The last gear of a toy robot's drive; it turns the wheel's axle. Datum: the inner face of a 5 mm shoulder on the axle, measuring inboard. From there the axle is a 4.0 mm seat, 3.7 mm long, with a knurl standing 0.1 mm proud; it then tapers to a 3.5 mm journal. The gear is pressed on from that end, against the shoulder. The driving pinion has 10 teeth, module 0.5, 20°, profile shift +0.3. It is 10.95 mm away and covers 1.1 to 4.6 mm. Another gear's face passes at 4.6 mm, so stay short of that. On the outboard side, 0.2 mm beyond the shoulder's face, is the flat floor of the acetal gearbox lid, with a 5.15 mm bore for the shoulder; your gear has to take the axle's outward thrust there. Reduction 3.4:1, 290 rpm, up to 51 mN m with the wheel blocked. 200,000 a year, two in each robot.

The reduction asks for 34 teeth. With a pitch radius of 8.5 mm, a blocked wheel puts 51 mN m / 8.5 mm = 6 N on them. A 2.5 mm face then sees about 16 MPa at the root, taking a form factor of 0.3, which suits acetal. The profile shift is -0.3, to balance the pinion's.

The teeth lie 1.5 to 4.0 mm from the shoulder. The pinion covers them fully, and 0.6 mm is left to the gear that passes behind. An 8 mm hub fills the first 1.5 mm. It is wider than the lid's bore, so its face runs on the lid's floor and takes the thrust.

The bore is 3.96 mm, tight on the 4 mm seat, and the knurl bites in to carry the torque. The gear goes on hub first, and a square edge there would meet the knurl, which stands 0.12 mm proud of the bore. So the hub's face has a 0.25 mm lead-in: it opens to 4.46 mm, passes over the knurl's 4.2 mm and still leaves the 5 mm shoulder a ring to seat on. Hub and teeth share about 3.5 mm of grip. It is a plain straight-opening moulding.

The part in build123d (millimetres):

```python
"""Output gear. z = 0 is the teeth's inboard face, 4 mm from the shoulder, and z points outboard; the hub's face at z = 4 meets the shoulder.
LID_FLOOR, GEAR_FACE and OUTPUT_Z are distances from the robot's middle."""

import math
from build123d import *

HUB_BOSS = 8.0
AXLE_D = 4.0
MODULE = 0.5
WHEEL_TEETH = 34
SHIFT = 0.3
BACKLASH = 0.1
GRIP = 0.04
LID_FLOOR = 46.0
GEAR_FACE = LID_FLOOR - 0.2
FACE_W = 2.5
OUTPUT_Z = 41.8


def tan(degrees):
    return math.tan(math.radians(degrees))


def polar(r, degrees, z=0.0):
    return Vector(r * math.cos(math.radians(degrees)), r * math.sin(math.radians(degrees)), z)


def outline(points, z=0.0, inset=0.0):
    """A closed wire through (x, y) or (x, y, corner radius), anticlockwise, moved in by inset (one number, or one for each edge)."""
    count, corners = len(points), []
    insets = inset if isinstance(inset, list) else [inset] * count
    for k, point in enumerate(points):
        before, here, after = (Vector(*points[(k + j) % count][:2], z) for j in (-1, 0, 1))
        a, b = (here - before).normalized(), (after - here).normalized()
        turn = a.cross(b).Z
        here += (b * insets[k - 1] - a * insets[k]) / turn
        if len(point) < 3 or not point[2]:
            corners.append([here])
            continue
        r, half = max(point[2] - math.copysign(1, turn) * insets[k], 0.1), math.acos(a.dot(b)) / 2
        corners.append([here - a * r * math.tan(half), here + (b - a).normalized() * r * (1 / math.cos(half) - 1), here + b * r * math.tan(half)])
    edges = []
    for corner, following in zip(corners, corners[1:] + corners[:1]):
        edges += [Edge.make_three_point_arc(*corner)] if len(corner) == 3 else []
        edges.append(Edge.make_line(corner[-1], following[0]))
    return Wire(edges)


def post(x, y, z0, z1, d, draft=0.0):
    """A round post or hole of diameter d at z0; it narrows toward z1 by the draft."""
    base, high = Plane((x, y, z0), z_dir=(0, 0, z1 - z0)), abs(z1 - z0)
    return Solid.make_cone(d / 2, d / 2 - high * tan(draft), high, base) if draft else Solid.make_cylinder(d / 2, high, base)


def lathe(points):
    """The section of a round piece, from (radius, z) or (radius, z, corner radius), anticlockwise."""
    return Plane.XZ * Face(outline(points))


def gear_face(teeth, shift, z):
    """Involute teeth at 20 degrees, one of them on +x."""
    pitch = MODULE * teeth / 2
    base, root = pitch * math.cos(math.radians(20)), pitch - MODULE * (1.25 - shift)
    tip = pitch + MODULE * (1 + shift) - (0.05 if shift > 0 else 0)
    involute = lambda r: math.tan(math.acos(base / r)) - math.acos(base / r)
    thick = MODULE * (math.pi / 2 + 2 * shift * tan(20)) - BACKLASH / 2
    half = lambda r: math.degrees(thick / 2 / pitch + involute(pitch) - involute(r))
    radii, edges = [base, (2 * base + tip) / 3 + 0.08, tip], []
    for k in range(teeth):
        a, step = 360 * k / teeth, 360 / teeth
        edges += [
            Edge.make_line(polar(root, a - half(base), z), polar(base, a - half(base), z)),
            Edge.make_three_point_arc(*(polar(r, a - half(r), z) for r in radii)),
            Edge.make_line(polar(tip, a - half(tip), z), polar(tip, a + half(tip), z)),
            Edge.make_three_point_arc(*(polar(r, a + half(r), z) for r in reversed(radii))),
            Edge.make_line(polar(base, a + half(base), z), polar(root, a + half(base), z)),
            Edge.make_line(polar(root, a + half(base), z), polar(root, a + step - half(base), z)),
        ]
    return Face(Wire(edges))


def bore(z0, z1, d, lead=0.25):
    """A bore with a lead-in at z1, the end that goes onto the axle first."""
    return lathe([(0, z0), (d / 2, z0), (d / 2, z1 - lead), (d / 2 + lead, z1), (0, z1)])


hub = GEAR_FACE - OUTPUT_Z
with BuildPart() as gear:
    extrude(gear_face(WHEEL_TEETH, -SHIFT, 0), FACE_W, dir=(0, 0, 1))
    add(post(0, 0, FACE_W, hub, HUB_BOSS))
    revolve(bore(0, hub, AXLE_D - GRIP), Axis.Z, mode=Mode.SUBTRACT)

result = gear.part
```
